Halfway up a mobile whiteboard's frame, a cross member ties two upright 25 mm square tubes together and backs the writing faces on both sides. The uprights' inner faces are 814 mm apart, and each has a 5 mm vent hole facing the middle of the member's end. A hand may push with 100 N at mid-span, square to the board, and the faces should not visibly give; the member is hidden indoors, and 2,000 are needed a year.

Stiffness across the board matters here, and both sides must lie flush with the 25 mm uprights so that the faces bond to one plane. I choose the same S235 square tube, 25 x 25 x 2 mm, sawn to 814 mm for a butt weld at each end.

As a simply supported beam, it carries 100 x 814 / 4 = 20,350 N mm. With a section modulus of about 1,190 mm³, that is 17 MPa. It bends by about 0.4 mm, which nobody will notice. Solid bar would weigh more than three times as much for stiffness that is not needed.

The tube has no holes of its own. Its open ends sit over the uprights' vents, so air and wash water can escape after the ends are welded shut. With the frame upright, the vents' lower edges stand 8 mm above the tube's floor and water stays below them, so the frame must be tipped onto one upright after the wash to let the rest run out through the lower vent.

The model, in CadQuery:

```python
"""Middle rail."""

import cadquery as cq

PANEL_W = 870
EDGE_T = 3
TUBE, TUBE_WALL, TUBE_R = 25, 2, 4  # square tube
FRAME_W = PANEL_W - 2 * EDGE_T
BAY_W = FRAME_W - 2 * TUBE
length = BAY_W

bore = (
    cq.Workplane("XY")
    .box(length, TUBE - 2 * TUBE_WALL, TUBE - 2 * TUBE_WALL)
    .edges("|X")
    .fillet(TUBE_R - TUBE_WALL)
)

result = (
    cq.Workplane("XY")
    .box(length, TUBE, TUBE)
    .edges("|X")
    .fillet(TUBE_R)
    .cut(bore)
)
```
